Please design the upright plate that props the middle of an underwater vehicle's machinery deck from the skid below. It stands fore and aft on two aluminium cross beams. Take the front upper edge of the front beam as datum: the beams' tops lie 0 to 60 mm and 500 to 560 mm back, at height 0. A deck cross beam rests on your plate from 120 to 180 mm back, its underside 520 mm up. It can press down with 10 kN, nearly 30% of the vehicle's weight. A zinc anode hangs on one side by two M8 screws, 190 and 390 mm back and 45 mm up; its body covers heights 15 to 75 mm. Everything lives in sea water, and weight is costly because foam must float it. We need four a year.

The plate links two beams and a deck at fixed heights, so it is 560 × 520 mm, cut by laser from 10 mm 6061 and welded to aluminium of the same kind. At four a year a laser needs no tooling.

Eight three-cornered windows, with 12 mm corners, leave two crosses of bars about 38 mm wide. They remove about 38% of the area and 3 kg.

The deck beam presses above a window, on a band 40 mm high that spans 179 mm. Taken as built in at both ends, it sees 10,000 × 179 / 8 = 224 N m, and 224,000 / (10 × 40² / 6) = 84 MPa, well below yield.

The windows start 105 mm up. The solid band below them takes the anode, whose two holes are tapped M8 in the plate.

The part in build123d (millimetres):

```python
"""Keel plate, drawn from the side: x runs back, y up, z through its thickness. The brief's datum, the front beam's front upper edge, is at x = 950, y = 125."""

from math import radians, sin, tan
from build123d import *

UP = (0, 0, 1)
PZ = UP
SKID_Z = 75
DECK_Z = 695
SKID_TOP = SKID_Z + 50
DECK_BOTTOM = DECK_Z - 50
KEEL_T = 10
KEEL_Y = (950, 1510)
ANODE_SCREWS = [(1140, 170), (1340, 170)]


def outline(*corners):
    """A face through corners (x, y), or (x, y, radius) where one is rounded."""
    edges, ends = [], []
    for before, corner, after in zip(corners[-1:] + corners[:-1], corners, corners[1:] + corners[:1]):
        point = Vector(*corner[:2])
        a, b = (Vector(*before[:2]) - point).normalized(), (Vector(*after[:2]) - point).normalized()
        r, half = corner[2] if len(corner) > 2 else 0, radians(a.get_angle(b)) / 2
        ends.append((point + a * (r / tan(half)), point + (a + b).normalized() * (r / sin(half) - r), point + b * (r / tan(half))) if r else (point,))
    for this, following in zip(ends, ends[1:] + ends[:1]):
        edges += [Edge.make_three_point_arc(*this)] if len(this) == 3 else []
        edges += [Edge.make_line(this[-1], following[0])] if (this[-1] - following[0]).length > 1e-4 else []
    return Face(Wire(edges))


def oblong(x0, x1, y0, y1, r=0):
    return outline((x0, y0, r), (x1, y0, r), (x1, y1, r), (x0, y1, r))


def prism(sketches, low, high, plane=Plane.XY, mode=Mode.ADD):
    """Extrudes sketches that are drawn on a plane, from low to high along its normal."""
    sketches = sketches if isinstance(sketches, list) else [sketches]
    extrude([plane.offset(low) * s for s in sketches], amount=high - low, dir=plane.z_dir, mode=mode)


def pocket(sketches, low, high, plane=Plane.XY):
    prism(sketches, low, high, plane, Mode.SUBTRACT)


def holes(d, depth, way, points):
    with Locations(*[Plane(origin=p, z_dir=way) for p in points]):
        Cylinder(d / 2, depth, align=(Align.CENTER, Align.CENTER, Align.MIN), mode=Mode.SUBTRACT)


def level(points, z=0):
    return [(p[0], p[1], z) for p in points]


def through(d, points):
    """Holes through a flat piece."""
    holes(d, 1000, PZ, level(points, -500))


def middle(span):
    return (span[0] + span[1]) / 2


def lattice(x0, x1, y0, y1, bar):
    """Four three-cornered windows round a cross."""
    x, y, gap = (x0 + x1) / 2, (y0 + y1) / 2, bar * 0.7
    return [outline((x0 + gap, y0, 12), (x1 - gap, y0, 12), (x, y - gap, 12)), outline((x1, y0 + gap, 12), (x1, y1 - gap, 12), (x + gap, y, 12)),
            outline((x1 - gap, y1, 12), (x0 + gap, y1, 12), (x, y + gap, 12)), outline((x0, y1 - gap, 12), (x0, y0 + gap, 12), (x - gap, y, 12))]


with BuildPart() as part:
    prism(oblong(*KEEL_Y, SKID_TOP, DECK_BOTTOM), 0, KEEL_T)
    pocket([w for y in (KEEL_Y[0], middle(KEEL_Y) - 15) for w in lattice(y + 35, y + 270, 230, 605, 40)], 0, KEEL_T)
    through(8, ANODE_SCREWS)

result = part.part
```
